- Closes the front of a 40 H8 air cylinder in a drain grab, and lets a sliding stem out into sewage and sand.
- Datum: cylinder axis, z forward; z = 0 is the rear face of the claw cap.
- Behind: housing, 55 mm across, front face at z = -2. Ahead: cap with a 36.5 mm cavity. Three M3 screws on a 24 mm radius pass from cap to housing.
- Stem: 10 mm, slides 7.3 mm. Its head comes back to z = 2.4. Its air holes sit at z = -10.2 with the piston forward and must stay open.
- Piston: its front must stop at z = -6; it has an 18 mm well down to z = -12.
- To be held: a 10 x 16 x 3/4 wiper, an acetal bush 12.96 mm across and 3.5 mm long with a 13.3 mm snap barb, and O-rings 10 x 1.5 and 37 x 1.5.
- 8 bar, 12 on test. 300 needed yearly.

Everything here hangs on one axis, so the cover is turned from 6061-T6, with the boss, rear spigot and both seal grooves cut in one chucking.

A 2 mm rim is clamped between cap and housing. Spigots on both sides, each with 0.06 mm of play, centre the two on each other. The rear spigot's face is the piston's stop.

The stem's seats are stacked from dirt to air: wiper, bush, O-ring. They need more depth than the plate has, so a 15.6 mm boss runs back into the piston's well to z = -9.6. The O-ring's groove is 12.65 mm across, which squeezes the 1.5 mm cord by 12%. The bore is 10.3 mm, so the bush carries the stem and the aluminium doesn't touch it. A groove at the bottom of the bush's seat takes its barb. A dish 1 mm deep in the front leaves room for sand behind the stem's head.

The model, in build123d:

```python
"""Cylinder cover."""

from build123d import *

CLAW_COUNT = 3
CLAW_ANGLES = [k * 360 / CLAW_COUNT for k in range(CLAW_COUNT)]
SCREW_ANGLES = [a + 180 / CLAW_COUNT for a in CLAW_ANGLES]
EDGE = 0.3  # broken edges
M3_CLEAR = 3.2
HEAD_D = 55
HOUSING_FRONT = -2
BORE_D = 40  # H8
SCREW_CIRCLE_R = 24
CAVITY_D = 36.5
COVER_FRONT, COVER_BACK = 1.5, -6
COVER_DISH_D, COVER_DISH_FLOOR = 33, 0.5  # room for sand behind the stem's head
COVER_BOSS_D, COVER_BOSS_END = 15.6, -9.6
SPIGOT_PLAY = 0.06
COVER_BORE = 10.3
SEAL_GROOVE_W = 2
COVER_GROOVE_D = 37.6
COVER_GROOVE_Z = -5.2
STEM_GROOVE_D, STEM_GROOVE_Z = 12.65, -8.8  # 12% squeeze
STEM_D = 10
WIPER_SEAT_D = 16
WIPER_L = 3
WIPER_Z = COVER_DISH_FLOOR - WIPER_L
BUSH_SEAT_D = 13
BUSH_L = 3.5
BUSH_GROOVE_D, BUSH_GROOVE_W = 13.4, 1.5
BUSH_Z = WIPER_Z - BUSH_L


def half_section(points):
    """The half section of a turned piece, from points (diameter, z)."""
    with BuildSketch(Plane.XZ) as section:
        Polygon(*[(d / 2, z) for d, z in points], align=None)
    return section.sketch


def groove(d, outside, z, w):
    """The half section of a groove that begins at z."""
    return half_section([(d, z), (outside, z), (outside, z + w), (d, z + w)])


def cover_seats():
    """Points of the cover's half section, from the front inward: dish, the wiper's seat and the bush's seat."""
    return [(COVER_DISH_D, COVER_FRONT), (COVER_DISH_D - 2 * (COVER_FRONT - COVER_DISH_FLOOR), COVER_DISH_FLOOR),
            (WIPER_SEAT_D + 2 * EDGE, COVER_DISH_FLOOR), (WIPER_SEAT_D, COVER_DISH_FLOOR - EDGE), (WIPER_SEAT_D, WIPER_Z),
            (BUSH_SEAT_D + 2 * EDGE, WIPER_Z), (BUSH_SEAT_D, WIPER_Z - EDGE), (BUSH_SEAT_D, BUSH_Z), (COVER_BORE, BUSH_Z)]


front_d, back_d = CAVITY_D - SPIGOT_PLAY, BORE_D - SPIGOT_PLAY
with BuildPart() as cover:
    revolve(half_section([*cover_seats(), (COVER_BORE, COVER_BOSS_END), (COVER_BOSS_D - 2 * EDGE, COVER_BOSS_END), (COVER_BOSS_D, COVER_BOSS_END + EDGE),
                          (COVER_BOSS_D, COVER_BACK), (back_d - 2 * EDGE, COVER_BACK), (back_d, COVER_BACK + EDGE), (back_d, HOUSING_FRONT),
                          (HEAD_D - 2 * EDGE, HOUSING_FRONT), (HEAD_D, HOUSING_FRONT + EDGE), (HEAD_D, -EDGE), (HEAD_D - 2 * EDGE, 0),
                          (front_d, 0), (front_d, COVER_FRONT - EDGE), (front_d - 2 * EDGE, COVER_FRONT)]), Axis.Z)
    revolve(groove(COVER_GROOVE_D, BORE_D, COVER_GROOVE_Z, SEAL_GROOVE_W), Axis.Z, mode=Mode.SUBTRACT)
    revolve(groove(STEM_D, STEM_GROOVE_D, STEM_GROOVE_Z, SEAL_GROOVE_W), Axis.Z, mode=Mode.SUBTRACT)
    revolve(groove(STEM_D, BUSH_GROOVE_D, BUSH_Z, BUSH_GROOVE_W), Axis.Z, mode=Mode.SUBTRACT)
    with PolarLocations(SCREW_CIRCLE_R, CLAW_COUNT, SCREW_ANGLES[0]):
        Hole(M3_CLEAR / 2)

result = cover.part
```
